We are building our own outrunner motors for a drone's lift rotors, and this is the rotating cup. It carries the magnets outside a fixed stator and the propeller on top, at up to 8,200 rpm.

Heights are from the motor's mounting face. The bought magnet ring is 67.96 mm outside and 7 high, and must sit from 16 to 23. The coils reach 24.5. A bearing stem on the axis ends at 32.5, with a wave spring above it that your part squeezes to about 1 mm.

A 6 mm shaft is pressed in from the top; its head is 9 across and 1.5 thick. The propeller's hub is 26 across, with two M3 screws 18 apart, and sits at 39.5. Outside diameter is limited to 72.

Torque peaks at 0.65 N m and thrust at 27 N. The coils need cooling air. Quantity: 600 a year.

Running true matters most here, so the bell is turned from 6061: the shaft bore and the ring's seat share one axis. It is 70 mm outside with a 1 mm wall round the ring. A step of 0.4 mm in the bore, at height 23, stops the ring in its place.

The top is 6 mm thick and reaches from the spring at 33.5 to the propeller's seat at 39.5. Its hub, 26 mm across like the propeller's, takes the two M3 threads. The shaft bore is 0.02 mm under size for the press fit, with a recess that sinks the shaft's head.

Between hub and rim I mill six windows for cooling air, leaving spokes 3 mm wide and 6 deep. Thrust goes from the hub straight into the shaft, so the spokes carry mainly torque. Each takes 0.65 / (6 x 0.034) = 3.2 N at the rim; over 21 mm that is 67 N mm on 9 mm³, about 7 MPa. Corners of 3 mm radius suit the cutter and spread the stress.

CAD program (CadQuery, mm):

```python
"""Lift bell. The turning cup: spokes on top for cooling, a step for the magnet ring, two tapped holes for the propeller. It is balanced with putty once its magnets are in."""

import cadquery as cq

PROP_SCREWS = 18
SHAFT_D = 6
BELL_WALL = 1
BELL_TOP = 6
BELL_HUB = 26
SPOKES = 6
SPOKE_W = 3
SHAFT_HEAD = 9
SHAFT_HEAD_T = 1.5
PRESS = 0.02
LIFT = dict(bell_d=70, skirt=1.5, height=39.5, flange_d=42, flange_t=5, stator_d=61, stator_z=17, stack=5, teeth=24, poles=28, back_iron=1.5)


def ring_seat(motor):
    """Height of the step in the bell that the magnet ring stops on, and the ring's own height."""
    return motor["stator_z"] + motor["stack"] + 1, motor["stack"] + 2


def bell_windows(motor):
    windows = (
        cq.Workplane("XY")
        .circle(motor["bell_d"] / 2 - BELL_WALL - 0.8)
        .circle(BELL_HUB / 2)
        .extrude(-BELL_TOP)
    )
    spoke = cq.Workplane("XY").box(motor["bell_d"], SPOKE_W, 4 * BELL_TOP, centered=(False, True, True))
    for i in range(SPOKES):
        windows = windows.cut(spoke.rotate((0, 0, 0), (0, 0, 1), i * 360 / SPOKES))
    return windows.edges("|Z").fillet(3)


motor = LIFT

radius, top, (seat, _) = motor["bell_d"] / 2, motor["height"], ring_seat(motor)
bore = radius - BELL_WALL
bell = (
    cq.Workplane("XZ")
    .polyline([
        (bore, motor["skirt"]), (radius, motor["skirt"]), (radius, top - 0.8), (radius - 0.8, top), (SHAFT_HEAD / 2 + 0.25, top),
        (SHAFT_HEAD / 2 + 0.25, top - SHAFT_HEAD_T - 0.1), (SHAFT_D / 2 - PRESS / 2, top - SHAFT_HEAD_T - 0.1), (SHAFT_D / 2 - PRESS / 2, top - BELL_TOP),
        (bore - 0.4, top - BELL_TOP), (bore - 0.4, seat), (bore, seat),
    ])
    .close()
    .revolve(360, (0, 0, 0), (0, 1, 0))
    .cut(bell_windows(motor).translate((0, 0, top)))
    .copyWorkplane(cq.Workplane("XY", origin=(0, 0, top)))
    .pushPoints([(-PROP_SCREWS / 2, 0), (PROP_SCREWS / 2, 0)])
    .hole(3, BELL_TOP)
)

result = bell
```
